- A tilting joint sits in the middle of a swinging frame. If one of its M4 screws works loose, it can fall through the frame. This piece keeps it in one place on the base below, where it can be picked out once the frame is swung up.
- Datum: the joint's centre, on the base's top face.
- With the frame down, its underside is 127 mm above the base.
- The joint and the access holes under it lie within 35 mm of the centre.
- Further out, the frame has four windows, 66 mm square, which lie between 56 and 139 mm from the centre.
- Two motors hang from the frame. As it swings, they come no nearer than 88 mm to the centre.
- The base has three M4 screw holes on a 143 mm circle, one of them to the rear. Its front edge is 135 mm from the centre.
- The frame must never touch this piece.
- Clean room; 12 a year.

For a screw that drops straight down, all that is needed is a ring standing on the base, tall enough that the screw stays in it. A length of 6061-T6 tube does this with one saw cut at each end.

The tube is 152.4 mm outside, within the 88 mm radius left by the motors, and 133.4 mm inside, well beyond the joint. It is 121.25 mm high, which leaves 6 mm under the frame. An M4 cap screw has a 7 mm head, so it cannot roll out through that gap, and the frame still clears. Under the windows the rim is open above, but there the height of the wall keeps the screw in.

The ring does not catch every screw. Most of each window lies outside its 66.7 mm inner radius, so a screw that first rolls across the frame can drop beside it. A ring that reaches out to 139 mm would overhang the base, whose front edge is only 135 mm from the centre. The joint's designer is therefore asked for medium-strength threadlocker on all eight of its M4 screws, of a grade that cures on zinc and anodised aluminium, so that they hardly work loose at all. One that still does, and rolls to a window, can land outside the ring.

The 9.5 mm wall is there for the threads. Three M4 holes, 10 mm deep, are tapped into the lower end on the 143 mm circle, with 2.7 mm of metal on each side. The screws come up through the base, so nothing stands out.

CAD program (build123d, mm):

```python
"""Stage drum."""

import math
from collections import namedtuple
from functools import cache
from build123d import *

Z = Vector(0, 0, 1)
CUT = Mode.SUBTRACT
Thread = namedtuple("Thread", "pitch clear head sink key depth")
METRIC = {
    2.5: Thread(0.45, 2.9, 4.5, 5.5, 2, 6), 3: Thread(0.5, 3.4, 5.5, 6.35, 2.5, 8), 4: Thread(0.7, 4.5, 7, 8, 3, 10), 5: Thread(0.8, 5.5, 8.5, 9.5, 4, 12),
    6: Thread(1, 6.6, 10, 11, 5, 15), 8: Thread(1.25, 9, 13, 15, 6, 19), 10: Thread(1.5, 11, 16, 18, 8, 23),
    12: Thread(1.75, 13.5, 18, 20, 10, 26), 16: Thread(2, 17.5, 24, 26, 14, 30),
}
DRILL_POINT = 0.3  # height of a 118 degree point, in diameters


def at_z(z, points):
    return [Vector(a, b, z) for a, b in points]


def polar(r, degrees, a=0, b=0):
    return a + r * math.cos(math.radians(degrees)), b + r * math.sin(math.radians(degrees))


def circle_of(count, pcd, start=0, a=0, b=0):
    return [polar(pcd / 2, start + 360 * k / count, a, b) for k in range(count)]


def facing(point, way):
    return Plane(Vector(point), z_dir=way).location


def outline(*points):
    """A closed outline through (a, b) or (a, b, corner radius)."""
    nodes = []
    for k, p in enumerate(points):
        here = Vector(*p[:2])
        if len(p) < 3 or not p[2]:
            nodes.append([here])
            continue
        back, on = ((Vector(*q[:2]) - here).normalized() for q in (points[k - 1], points[(k + 1) % len(points)]))
        half = math.acos(back.dot(on)) / 2
        reach, sag = p[2] / math.tan(half), p[2] / math.sin(half) - p[2]
        nodes.append([here + back * reach, here + (back + on).normalized() * sag, here + on * reach])
    with BuildSketch() as sketch:
        with BuildLine():
            for node, after in zip(nodes, nodes[1:] + nodes[:1]):
                if len(node) == 3:
                    ThreePointArc(*node)
                if (node[-1] - after[0]).length > 1e-6:
                    Line(node[-1], after[0])
        make_face()
    return sketch.sketch


def turned(profile, points=((0, 0, 0),), way=Z, mode=Mode.ADD):
    """Revolves a (radius, height) profile about way, at each point."""
    solid = Solid.revolve((Plane.XZ * outline(*profile)).faces()[0], 360, Axis.Z)
    add([solid.moved(facing(p, way)) for p in points], mode=mode)


def ring(bore, d, z0, z1):
    return [(bore / 2, z0), (d / 2, z0), (d / 2, z1), (bore / 2, z1)]


def tap_drill(size):
    return math.floor((size - METRIC[size].pitch) * 10 + 0.51) / 10


def tapped(points, way, size, depth=None):
    """Blind threads, drilled three pitches deeper."""
    depth, core = depth or METRIC[size].depth, tap_drill(size)
    floor = depth + 3 * METRIC[size].pitch
    turned([(0, 0), (0, -floor - DRILL_POINT * core), (core / 2, -floor), (core / 2, -depth), (size / 2, -depth), (size / 2, 0)], points, way, CUT)


TABLE_TOP = 745
STAGE_RAIL = (25.4, 12.7)
STAGE_BASE_THICK = 19.05
STAGE_LOW = TABLE_TOP + STAGE_RAIL[1]
STAGE_TOP = STAGE_LOW + STAGE_BASE_THICK
SWING_Z = 896
SWING_FLAT = 8
FRAME_Z = SWING_Z + SWING_FLAT
DRUM_D, DRUM_WALL, DRUM_SCREWS = 152.4, 9.5, circle_of(3, 143, 90)


@cache
def make_stage_drum():
    with BuildPart() as drum:
        turned(ring(DRUM_D - 2 * DRUM_WALL, DRUM_D, 0, FRAME_Z - STAGE_TOP - 6))
        tapped(at_z(0, DRUM_SCREWS), -Z, 4)
    return drum.part


result = make_stage_drum()
```
